Plastic boxes of cut food are thrown over into a wok. Each sits in a hinged carrier, this piece. Origin: the hinge axis; x outward.

- Hinge: a 6 mm rod between lugs with 157 mm clear. The carrier rests on a plate 8 mm below the axis, and must stop against it at 130 degrees.
- Box: foot 168 × 138 mm, centred at x 165, with 1.5 kg of food. Ribs on both long sides, 3 mm thick, 10 mm above its floor, run from x 142 to 200 and out to 76 mm from the middle. A 3 mm pip sits at x 126. Under the floor is a moulding scar, 24 mm off the middle.
- A 12 mm roller, within 6 mm of the middle, lifts from below at x 111 with about 40 N. The stroke takes 0.6 s.
- From 27 degrees on, the roller runs inside a keeper, so the carrier can't fall ahead of it. The keeper is a separate piece, spot-welded under the floor from x 38 to 84. Its flange lies 16 to 28.5 mm off the middle, on the side away from the scar.
- A torsion spring on the rod brings the carrier back. Its leg presses on the floor at x 36, 23.5 mm off the middle, on the scar's side.
- The box comes out by hand. Wet, washed daily. 800 yearly.

A box thrown over in 0.6 s must not fly out, yet has to come off by hand. Two upright tabs, 148 mm apart outside, have slots that are open at the outer end. The ribs slide in toward the hinge. Tipping pushes the box the same way, so it drives itself home, and the pips snap into 3.6 mm holes.

Everything is one blank of 1.2 mm 304 stainless, laser-cut and folded. At the hinge it widens to two ears 155 mm apart, which leaves 1 mm to each lug. Each ear has a 6.3 mm hole for the rod and a finger that lands on the plate at 130 degrees, so no separate stop is needed.

Two windows lighten the floor. One lies under the moulding scar, so the box sits flat; it starts at x 45, clear of the spring's leg. The other starts at x 92, 8 mm beyond the keeper, whose flange needs solid floor. Between them a strip 36 mm wide stays solid for the roller.

Left square, the four upper corners of the tabs, the ears' upper corners at x 24 and the four corners at the slots' open ends could all cut a wet hand that takes out a box or washes the carrier. So those of tabs and ears are rounded to 5 mm in the blank, and those of the slots to 1 mm. The slots' rounding starts at x 201, beyond the ribs' ends at 200, so it takes nothing from their hold. A round corner in 1.2 mm sheet still has sharp edges, so the blank is brushed before folding until all free edges are broken by 0.3 mm; the model leaves that out.

The model, in build123d:

```python
"""Cradle. About its hinge; the box's ribs slide into the two tabs from outside, so tipping drives them home. A finger on each ear stops it on the rack."""

import math
from build123d import *

X, Y, Z = Vector(1, 0, 0), Vector(0, 1, 0), Vector(0, 0, 1)


def polar(radius, angle, centre=(0, 0)):
    return centre[0] + radius * math.cos(math.radians(angle)), centre[1] + radius * math.sin(math.radians(angle))


def about(centre, size):
    return centre - size / 2, centre + size / 2


RACK_T = 3
BOX_PITCH = 160
HINGE_H = 8
CRADLE_T = 1.2
TIP = 130
KEEPER_X = (38, 84)
RIB_X, RIB_Z, RIB_H, PIP_X = (142, 200), 10, 3, 126  # from the hinge


def side(x):
    return Plane(origin=(x, 0, 0), x_dir=Y, z_dir=X)


def front(y):
    return Plane(origin=(0, y, 0), x_dir=X, z_dir=-Y)


def plan(z):
    return Plane.XY.offset(z)


def facing(plane, edges):
    face = Face(Wire(edges))
    return plane * (face if face.normal_at().Z > 0 else -face)


def outline(plane, points):
    """A sketch through corners (u, v), or (u, v, radius)."""
    corners, spans, edges = [Vector(*p[:2]) for p in points], [], []
    for k, (p, c) in enumerate(zip(points, corners)):
        if len(p) < 3 or not p[2]:
            spans.append((c, None, c))
            continue
        a, b = (corners[k - 1] - c).normalized(), (corners[(k + 1) % len(points)] - c).normalized()
        half = math.acos(a.dot(b)) / 2
        spans.append((c + a * (p[2] / math.tan(half)), c + (a + b).normalized() * (p[2] / math.sin(half) - p[2]), c + b * (p[2] / math.tan(half))))
    for (start, middle, end), following in zip(spans, spans[1:] + spans[:1]):
        if middle is not None:
            edges.append(Edge.make_three_point_arc(start, middle, end))
        if (following[0] - end).length > 1e-6:
            edges.append(Edge.make_line(end, following[0]))
    return facing(plane, edges)


def rect(us, vs, r=0):
    return [(us[0], vs[0], r), (us[1], vs[0], r), (us[1], vs[1], r), (us[0], vs[1], r)]


def circles(plane, points, d):
    return [plane * Face(Wire([Edge.make_circle(d / 2, Plane(origin=(*p, 0)))])) for p in points]


def fold(points, t):
    """The section of a bent sheet that lies to the left of these points. Inside radii are one thickness, or a point's third number."""
    corners = [Vector(*p[:2]) for p in points]
    ways = [(b - a).normalized() for a, b in zip(corners, corners[1:])]
    near, far = [], []
    for p, c, a, b in zip(points, corners, ways[:1] + ways, ways + ways[-1:]):
        turn, r = a.cross(b).Z, p[2] if len(p) > 2 else t
        inner = c + Z.cross(a + b) * (t / (1 + a.dot(b)))
        near.append((c.X, c.Y, (r + t * (turn > 0)) * (abs(turn) > 1e-9)))
        far.append((inner.X, inner.Y, (r + t * (turn < 0)) * (abs(turn) > 1e-9)))
    return near + far[::-1]


def cut(sketch, reach):
    """Cuts a sketch so far to both sides of its plane."""
    extrude(sketch, amount=reach, both=True, mode=Mode.SUBTRACT)


TAB_X, TAB_Y, TAB_H = (80, 202), 74, 40

t, z, ear, half = CRADLE_T, -HINGE_H, (BOX_PITCH - RACK_T) / 2 - 1, TAB_Y - 2 * CRADLE_T
landing = [polar(along, 180 - TIP, polar(HINGE_H, 270 - TIP)) for along in (14, 2)]
with BuildPart() as p:
    extrude(outline(plan(z), [(2, -half), (242, -half, 8), (242, half, 8), (2, half)]), amount=t)
    extrude(outline(side(TAB_X[0]), fold([(-TAB_Y, z + TAB_H), (-TAB_Y, z), (TAB_Y, z), (TAB_Y, z + TAB_H)], t)), amount=TAB_X[1] - TAB_X[0])
    extrude(outline(side(2), fold([(-ear, 6), (-ear, z), (ear, z), (ear, 6)], t)), amount=22)
    for y in (-ear + t, ear):
        extrude(outline(front(y), [(3, z + 2 * t), (3, 6), (14, 6), (9, landing[0][1], 2), *landing, (-6, 1), (-6, z + 2 * t, 5.5)]), amount=t)
    cut(circles(front(0), [(0, 0)], 6.3), ear + 1)
    cut([outline(front(0), rect((RIB_X[0] - 0.2, TAB_X[1] + 1), about(z + t + RIB_Z, RIB_H + 0.6))), *circles(front(0), [(PIP_X, z + t + RIB_Z)], RIB_H + 0.6)], TAB_Y + 1)
    cut([outline(plan(z), rect((x, 228), ys, 8)) for x, ys in ((45, (-54, -18)), (KEEPER_X[1] + 8, (18, 54)))], 2)
    # Corners that a wet hand meets: on top of tabs and ears, then at the slots' open ends. All free edges are broken by 0.3, which isn't drawn
    fillet([e for e in p.edges().filter_by(Axis.Y) if e.center().X > 20 and e.center().Z > 5.5], 5)
    fillet([e for e in p.edges().filter_by(Axis.Y) if e.center().X > TAB_X[1] - 0.5 and 0 < e.center().Z < 6], 1)

result = p.part
```
